Round the foot of a suction pool cleaner lies a disc that spreads the suction over the floor and keeps the head against walls and curved corners.

Heights are from the floor, on the foot's axis.
1. It turns on a neck of 97.6 mm diameter, above a sole 108 mm across and 9 mm high. Two posts above it end at 12.75 mm. The head's keel hangs over the disc on one side, down to 10.7 mm at 138 mm from the axis; up to a height of 24 mm it stays within 155 mm of the axis.
2. The sole has inlet slots all round, with roofs at 7 mm. Dirt must reach them from outside the disc, with grit up to 3 mm.
3. Suction must not flatten it onto the floor.
4. It rides over ledges of 15 mm.
5. It is at most 500 mm across, for the carton.
6. It goes over the sole by hand, lives in chlorinated water and leaves no marks on vinyl.
7. 50,000 are needed a year.

A disc that follows corners and stretches over a larger sole has to be soft, so I mould it in TPU. The bore is 98.6 mm, and the hub lies from 9.25 to 12.5 mm, with 0.25 mm free above and below.

The web is 2.5 mm thick and arches from 3.5 mm at the rim's valleys to 8.5 mm at the hub, which lets 3 mm grit through. Eighteen runners underneath reach the floor and keep suction from closing that gap. Thirty holes add inlet area. A ramp at the hub ends at 7 mm, level with the slots' roofs, so dirt isn't caught on an edge.

The rim is cut into 36 tongues that bend separately. Each carries a fin whose lower edge climbs at 38 degrees to about 19 mm, so the disc rides up a ledge. Over the fins it is 436 mm across. Fins taper from 4 to 2 mm to leave the mould. They start 160 mm from the axis, outside the keel, and the web passes 3.7 mm under it.

CAD program (CadQuery, mm):

```python
"""Disc."""

import math
import cadquery as cq

wall, rib_t = 2.5, 2
play = 0.25  # between the hub and the sole; the bore has twice this a side round the neck
fin_count, fin_tip_r, fin_root_r, fin_height = 36, 217.5, 160, 23
fin_base_t, fin_top_t = 4, 2
tongue_r, tongue_w, valley_r, valley_round = 194, 6, 166, 3.5
disc_hub_r, disc_hub_top, disc_crease_r = 68, 12.5, 92
web_line = [(disc_hub_r + 1, 8.5), (disc_crease_r, 6), (valley_r, 3.5), (tongue_r - 6, 0), (tongue_r, 0)]  # the underside: (radius, height)
runner_count, runner_rs = 18, (88, 98, 158, 164)  # ribs under the web keep it off the floor under suction
disc_gate_r, disc_gate_d = 110, 4.4  # the sprue's boss on the first runner
hole_groups, big_hole_d, big_hole_r, small_hole_d = 6, 9, 81, 5.5
small_holes = [(98, 0), (121, 0), (146, -10), (146, 10)]  # radius, angle
foot_neck_r = 48.8
sole_r = 54
sole_h = 9
slot_h = 7


def web_under(radius):
    """The height of the web's underside above the floor."""
    (r0, z0), (r1, z1) = next(pair for pair in zip(web_line, web_line[1:]) if radius <= pair[1][0])
    return z0 + (z1 - z0) * (radius - r0) / (r1 - r0)


def ring(part, count, start_angle=0):
    """Copies of a part, evenly turned about the disc's axis."""
    return cq.Workplane("XY").polarArray(0, start_angle, 360, count).eachpoint(lambda loc: part.val().moved(loc))


under, bore_r = sole_h + play, foot_neck_r + 2 * play
in_web = [(r, web_under(r) + 1) for r in (fin_root_r, valley_r, web_line[-2][0], tongue_r - 1)]
fin_side = [(fin_tip_r + 2.5, fin_height - 2), (fin_tip_r - 2, fin_height + 1), (fin_root_r, web_under(fin_root_r) + wall - 0.1), *in_web, (tongue_r - 1, 0)]
fin_section = [(-fin_base_t / 2, 0), (fin_base_t / 2, 0), (fin_top_t / 2, fin_height + 1), (-fin_top_t / 2, fin_height + 1)]
fin = (
    cq.Workplane("XZ")
    .polyline(fin_side).close()
    .extrude(fin_base_t, both=True)
    .edges("|Y").edges(">X or >Z").fillet(2.5)
    .intersect(cq.Workplane("YZ").polyline(fin_section).close().extrude(2 * fin_tip_r))
)

start, heel, toe, end = runner_rs
runner_side = [(start, web_under(start) + 0.5), (heel, 0), (toe, 0), (end, web_under(end) + 0.5)]
runner_base, runner_top = rib_t / 2 - 0.3, rib_t / 2 + 0.1
runner_section = [(-runner_base, 0), (runner_base, 0), (runner_top, sole_h), (-runner_top, sole_h)]
runner = (
    cq.Workplane("XZ")
    .polyline(runner_side).close()
    .extrude(rib_t, both=True)
    .intersect(cq.Workplane("YZ").polyline(runner_section).close().extrude(end))
)

# the ramp leads debris down to the sole, and ends level with the roofs of its slots
ramp_ring = [(sole_r + 1, under), (sole_r + 1.3, slot_h), (sole_r + 2.5, slot_h), (sole_r + 8, under)]
web = [*web_line, *[(r, z + wall) for r, z in reversed(web_line)]]
disc = (
    cq.Workplane("XZ")
    .polyline([(bore_r, under), *ramp_ring, *web, (disc_hub_r, disc_hub_top), (bore_r, disc_hub_top)]).close()
    .revolve(360, (0, 0, 0), (0, 1, 0))
)

notch_half_w = tongue_r * math.sin(math.pi / fin_count) - tongue_w / 2 + 0.5
notch_outline = [(valley_r, -valley_round), (tongue_r + 1, -notch_half_w), (tongue_r + 1, notch_half_w), (valley_r, valley_round)]
notch = (
    cq.Workplane("XY")
    .polyline(notch_outline).close()
    .extrude(disc_hub_top + 1)
    .edges("|Z").edges("<X").fillet(valley_round)
)
disc = disc.cut(ring(notch, fin_count, 180 / fin_count))

holes = [(big_hole_r, 180 / hole_groups, big_hole_d), *[(radius, angle, small_hole_d) for radius, angle in small_holes]]
for radius, angle, diameter in holes:
    disc = disc.cut(
        cq.Workplane("XY")
        .polarArray(radius, angle, 360, hole_groups)
        .circle(diameter / 2)
        .extrude(disc_hub_top + 1)
    )

gate = cq.Workplane(
    obj=cq.Solid.makeCone(disc_gate_d / 2, disc_gate_d / 2 + 0.2, web_under(disc_gate_r) + 1, pnt=cq.Vector(disc_gate_r, 0, 0))
).rotate((0, 0, 0), (0, 0, 1), 180 / fin_count)
disc = (
    disc
    .union(ring(fin, fin_count))
    .union(ring(runner, runner_count, 180 / fin_count))
    .union(gate)
)

result = disc
```
